- Outer surface of a wrench handle: what the user's hand feels and pulls on, often wet or oily.
- Datum: a line along the handle; sizes are width × thickness, centred on it.
- Beneath it lies a PP core from 69 to 178 mm: 20.4 × 12.2 mm at 76, 26.8 × 14.4 mm at 164, front slanted 25°.
- On both faces the core has a panel 11 to 13 mm wide from 111.5 to 175 mm, its top 8.8 to 9.7 mm from the mid-plane. Both panels must stay uncovered, because the tooling holds the core there.
- A steel tang passes through: about 17.5 × 7.5 mm where it enters at 65 mm, ending at 180 mm. That end must be covered. Along the middle of each face a sunken channel comes in from the neck and ends at 84 mm: 7.8 mm wide at its floor, about 10 mm at the face, with a 4.4 mm web left between the two. The mould must shut in it too.
- Pull 300 N across the width, palm about 85 mm wide; the tool may be 250 mm long at most, with 38 mm of it ahead of the datum.
- Volume: 30,000 a year.

TPE moulded over the core gives a soft surface that needs no glue or fitting. Most of it is 1.8 to 3 mm thick: enough to feel soft, while the core keeps it from squirming under 300 N.

The section is a rounded rectangle, growing from 24 × 15.8 mm at the front to 32.8 × 21 mm near the end. The swell stops the hand from sliding off. Eleven cross grooves near the front and three near the end wrap each long corner, and shallow dimples dot a slightly raised field on each face. Grooves of 0.65 mm and dimples of 0.3 mm strip from a two-part mould that parts round the middle.

Windows leave the core's panels bare, for the mould to shut on. A small lip closes on the steel at the front. The butt ends at 183 mm and covers the tang's end with 3 mm; beside the tang it is up to about 5 mm thick, which slows cooling.

The model, in FreeCAD:

```python
"""Grip skin."""

import FreeCAD as App
import Part
from FreeCAD import Vector
from math import atan2, cos, radians, sin, tan

NECK_X, NECK_T, WEB_T = 14.8, 8.4, 4.4
DRAFT, EDGE_R = 5, 1.2
HANDLE_Y, HEAD_ANGLE = -18, 15
HANDLE = App.Placement(Vector(0, HANDLE_Y, 0), App.Rotation(Vector(0, 0, 1), -HEAD_ANGLE))
RECESS_W, RECESS_END = 7.8, 84
WAIST_X, WAIST_W, WAIST_T, TANG_END, TANG_W, TANG_T = 76, 16, 7.2, 180, 18, 9.4
GRIP_X, GRIP_END, SLANT, FRONT_R, END_R, END_DRAFT, FULLNESS = 65, 183, 25, 3, 4, 6, 3.5
GRIP_ROWS = [(54, 12, 7.7), (76, 12, 7.9), (98, 12.8, 8.5), (120, 14.4, 9.3), (142, 15.8, 10), (164, 16.4, 10.2), (175, 16.1, 10.2), (185, 14.8, 9.8)]  # x, half width, half height
COLLAR_L, COLLAR_W, COLLAR_T, SEAM = 0.5, 19.6, 8.8, 0.15  # the lip round the neck; the bead of the parting line
FIELD = [(74.5, 2.1, 2), (91, 7.2, 60), (140, 12.2, 400), (179.5, 12.3, 7)]  # one side
FIELD_RISE, FIELD_FADE = 0.9, 0.35  # its step at the nose; the angle at which that dies away
DIMPLE_ROW, DIMPLE_COUNT = [(87, 2.6), (116, 7.2), (146, 8.8), (175, 9.2)], 16
DIMPLES = [*((83.5 + 5.9 * k, 0) for k in range(5)), *((178.3, 5.4 * k) for k in (-1, 0, 1))]
DIMPLE_R, DIMPLE_DEPTH = 2.2, 0.3
GROOVE_W, GROOVE_DEPTH, GROOVE_FADE = 2.2, 0.65, (-0.3, 0.7, 1, 1, 1, 0.7, -0.3)
GROOVES = [*((69.7 + 4 * k, 4.2 + 0.68 * k, SLANT) for k in range(11)), *((164.5 + 4.2 * k, 12.8, 0) for k in range(3))]  # x, inner end, slant
PANEL_X, PANEL_W, PANEL_R, PANEL_Z, PANEL_SLOPE = (111.5, 175), (11, 13), (5.3, 2), 8.8, 0.8
PANEL = App.Placement(Vector(PANEL_X[0], 0, PANEL_Z), App.Rotation(Vector(0, 1, 0), -PANEL_SLOPE))
SKIN_T = (1.8, 1.8, 2, 2.4, 2.8, 3, 3, 2.8)  # at each row: the core follows the grip's swell
CORE_ROWS = [(x, w - skin, h - skin) for (x, w, h), skin in zip(GRIP_ROWS, SKIN_T)]
CORE_X, CORE_END, PANEL_LAP, MOULD_DRAFT = 69, 178, 0.3, 2  # the tang's end stands out of the core, for the mould to hold
XY = App.Placement()
XZ = App.Placement(Vector(), App.Rotation(Vector(1, 0, 0), 90))
YZ = App.Placement(Vector(), App.Rotation(Vector(1, 1, 1), 120))


def slope(angle):
    return tan(radians(angle))


def both_sides(corners):
    return [*((x, -y, r) for x, y, r in corners), *reversed(corners)]


def on_handle(x, y, radius=0):
    place = HANDLE.multVec(Vector(x, y, 0))
    return place.x, place.y, radius


# the frame's plan from the neck to the end of the tang
TANG_OUTLINE = [
    on_handle(41.5, -9.3, 5), on_handle(67, -9, 20), on_handle(WAIST_X + 4, -WAIST_W / 2, 20),
    on_handle(TANG_END, -TANG_W / 2, 4), on_handle(TANG_END, TANG_W / 2, 4), on_handle(WAIST_X - 4, WAIST_W / 2, 20),
    on_handle(58, 9.1, 50), (33.5, -14.2, 5)]


def outline(corners, plane=XY, offset=0, inset=0):
    """A closed wire from corners with their radii."""
    points = [Vector(x, y, offset) for x, y, _ in corners]
    stops = []
    for k, point in enumerate(points):
        radius = corners[k][2]
        back = (points[k - 1] - point).normalize()
        ahead = (points[(k + 1) % len(points)] - point).normalize()
        half = back.getAngle(ahead) / 2
        between = (back + ahead).normalize()
        # the inset tightens outer corners and widens inner ones
        shift = inset if ahead.cross(back).z > 0 else -inset
        point = point + between * (shift / sin(half))
        radius = radius - shift if radius else 0
        start, end = (point + way * (radius / tan(half)) for way in (back, ahead))
        middle = point + between * (radius / sin(half) - radius)
        stops.append([plane.multVec(p) for p in (start, middle, end)])
    edges = []
    for k, (start, middle, end) in enumerate(stops):
        edges.append(Part.LineSegment(stops[k - 1][2], start).toShape())
        if corners[k][2]:
            edges.append(Part.Arc(start, middle, end).toShape())
    return Part.Wire(edges)


def tapered(corners, height, taper, plane=XY, offset=0):
    """A solid on an outline, with sides that lean inwards by taper."""
    top = outline(corners, plane, offset + height, height * slope(taper))
    return Part.makeLoft([outline(corners, plane, offset), top], True, True)


def spline(points, **conditions):
    curve = Part.BSplineCurve()
    curve.interpolate(Points=points, **conditions)
    return curve.toShape()


def panel(grow=0):
    x0, x1 = -grow, PANEL_X[1] - PANEL_X[0] + grow
    (w0, w1), (r0, r1) = (w / 2 + grow for w in PANEL_W), (r + grow for r in PANEL_R)
    return [(x0, -w0, r0), (x1 - 0.8, -w1, r1), (x1 + 0.3, 0, 20), (x1 - 0.8, w1, r1), (x0, w0, r0)]


def slanted(x, half_width=25, radius=0):
    """Two corners on a line that is slanted like the grip's front."""
    return [(x - y * slope(SLANT), y, radius) for y in (half_width, -half_width)]


def swell(rows, plan):
    """The upper half of a rounded, nearly square body through rows, with its ends cut to plan."""
    rays = [radians(15 * k) for k in range(13)]
    reach = [(abs(cos(a)) ** FULLNESS + sin(a) ** FULLNESS) ** (-1 / FULLNESS) for a in rays]
    lean = slope(MOULD_DRAFT)
    points = [Vector(0, r * cos(a) * (1 - lean * r * sin(a)), r * sin(a)) for a, r in zip(rays, reach)]
    section = Part.Wire([
        spline(points, InitialTangent=Vector(0, -lean, 1), FinalTangent=Vector(0, -lean, -1)),
        Part.makeLine(points[-1], points[0])])
    sections = [section.transformGeometry(App.Matrix(1, 0, 0, x, 0, w, 0, 0, 0, 0, h, 0, 0, 0, 0, 1)) for x, w, h in rows]
    return Part.makeLoft(sections, True, False, False, 8).common(tapered(plan, 12, END_DRAFT))


def tang():
    """The frame as it lies in the grip's moulds."""
    top = [(NECK_X, NECK_T / 2, 0), (WAIST_X, WAIST_T / 2, 200), (TANG_END, TANG_T / 2, 0)]
    above = Part.Face(outline([*top, (TANG_END, 12, 0), (NECK_X, 12, 0)], XZ, -100)).extrude(Vector(0, -200, 0))
    half = tapered(TANG_OUTLINE, 9, DRAFT).cut(above)
    # the rim of the top, without the lines that cross it
    rim_edges = [e for e in half.Edges if e.CenterOfMass.z > 3 and e.BoundBox.XLength > 0.1]
    half = half.makeFillet(EDGE_R, rim_edges)
    half.Placement = HANDLE.inverse() * half.Placement
    # the sunken panels of the neck
    floor, rim = RECESS_W / 2, RECESS_W / 2 + 4 * slope(40)
    recess = Part.Face(outline(
        [(-rim, WEB_T / 2 + 4, 0), (-floor, WEB_T / 2, 2), (floor, WEB_T / 2, 2), (rim, WEB_T / 2 + 4, 0)], YZ, 50
    )).extrude(Vector(RECESS_END - 50, 0, 0))
    half = half.cut(recess)
    return half.fuse(half.mirror(Vector(), Vector(0, 0, 1)))


def core_half():
    """The upper half of the core's outside, with the boss that shows as a panel."""
    boss = Part.makeLoft([outline(panel(PANEL_LAP + depth * slope(MOULD_DRAFT)), PANEL, -depth) for depth in (0, 4)], True, True)
    return swell(CORE_ROWS, [*slanted(CORE_X), (CORE_END, -25, 0), (CORE_END, 25, 0)]).fuse(boss)


def surface(body, origin, way):
    """Where a line from inside leaves the body."""
    inside = Part.makeLine(origin + way, origin + way * 30).common(body)
    return max((v.Point for v in inside.Vertexes), key=lambda p: p.dot(way))


def grip_body(grow=0):
    """The upper half of the plain grip: slanted front, bowed end."""
    end = GRIP_END + grow
    plan = [*slanted(GRIP_X - grow), (end - 7, -25, 0), (end + 4, 0, 43), (end - 7, 25, 0)]
    body = swell([(x, w + grow, h) for x, w, h in GRIP_ROWS], plan)
    front_edges = [e for e in body.Edges if e.CenterOfMass.z > 0.5 and e.CenterOfMass.x < GRIP_X + 10 and e.Length > 20]
    body = body.makeFillet(FRONT_R, front_edges)
    end_edges = [e for e in body.Edges if e.CenterOfMass.z > 0.5 and e.CenterOfMass.x > GRIP_END - 10 and e.Length > 20]
    return body.makeFillet(END_R, end_edges)


def raised_field(body):
    """The raised, pointed field on the grip's face."""
    nose = FIELD[0][0]
    lifted = body.rotated(Vector(nose, 0, 0), Vector(0, 1, 0), FIELD_FADE).translated(Vector(0, 0, FIELD_RISE))
    return Part.Face(outline(both_sides(FIELD), offset=3)).extrude(Vector(0, 0, 10)).common(lifted)


def groove(body, x, inner, slant, side):
    """A groove that wraps one long corner of the grip and fades at both ends."""
    first, last = atan2(surface(body, Vector(x, side * inner, 1), Vector(0, 0, 1)).z, inner), radians(4)
    across, count = Vector(-slope(slant), 1, 0) * side, len(GROOVE_FADE)
    ways = [across * cos(a) + Vector(0, 0, sin(a)) for a in (first + (last - first) * k / (count - 1) for k in range(count))]
    places = [surface(body, Vector(x, 0, 0), way) for way in ways]
    sections = []
    for shift in (-GROOVE_W / 2, 0, GROOVE_W / 2):
        floor = [p + Vector(shift, 0, 0) + way * ((0.15 if shift else -GROOVE_DEPTH * share) / way.Length) for p, way, share in zip(places, ways, GROOVE_FADE)]
        clear = [floor[-1], *(Vector(x + shift, 0, 0) + ways[k] * 30 for k in (-1, 0)), floor[0]]
        sections.append(Part.Wire([
            spline(floor, Parameters=[float(k) for k in range(count)]),
            *(Part.makeLine(a, b) for a, b in zip(clear, clear[1:]))]))
    return Part.makeLoft(sections, True, False, False, 8)


def dimples(field):
    """The balls that press the dimples into the field."""
    row = spline([Vector(x, y, 0) for x, y in DIMPLE_ROW])
    along = row.discretize(DIMPLE_COUNT)
    places = [*DIMPLES, *((p.x, side * p.y) for p in along for side in (1, -1))]
    balls = []
    for x, y in places:
        place = surface(field, Vector(x, y, 4), Vector(0, 0, 1))
        spot = Part.Vertex(place)
        face = min(field.Faces, key=lambda f: f.distToShape(spot)[0])
        normal = face.normalAt(*face.Surface.parameter(place))
        balls.append(Part.makeSphere(DIMPLE_R, place + normal * (DIMPLE_R - DIMPLE_DEPTH), Vector(1, 0, 0)))
    return balls


def grip_half():
    """The upper half of the grip with its field, collar, seam, dimples, grooves and panel window."""
    body = grip_body()
    field = raised_field(body)
    seam = grip_body(SEAM).common(Part.makeBox(500, 100, 2 * SEAM, Vector(-250, -50, -SEAM)))
    collar = tapered(
        [*slanted(GRIP_X - COLLAR_L, COLLAR_W / 2, 0.8), *slanted(GRIP_X + 3, COLLAR_W / 2, 0.8)[::-1]],
        COLLAR_T / 2, MOULD_DRAFT)
    collar = collar.makeFillet(0.5, max(collar.Faces, key=lambda f: f.CenterOfMass.z).Edges)
    grooves = [groove(body, *row, side) for row in GROOVES for side in (1, -1)]
    window = tapered(panel(-0.15), 4, -10, PANEL, -0.8)
    return body.fuse(field).fuse(seam).fuse(collar).cut(grooves).cut(dimples(field)).cut(window)


skin = grip_half().cut(core_half()).cut(tang())
result = skin.fuse(skin.mirror(Vector(), Vector(0, 0, 1))).removeSplitter()  # the lower face is like the upper
Part.show(result)
```
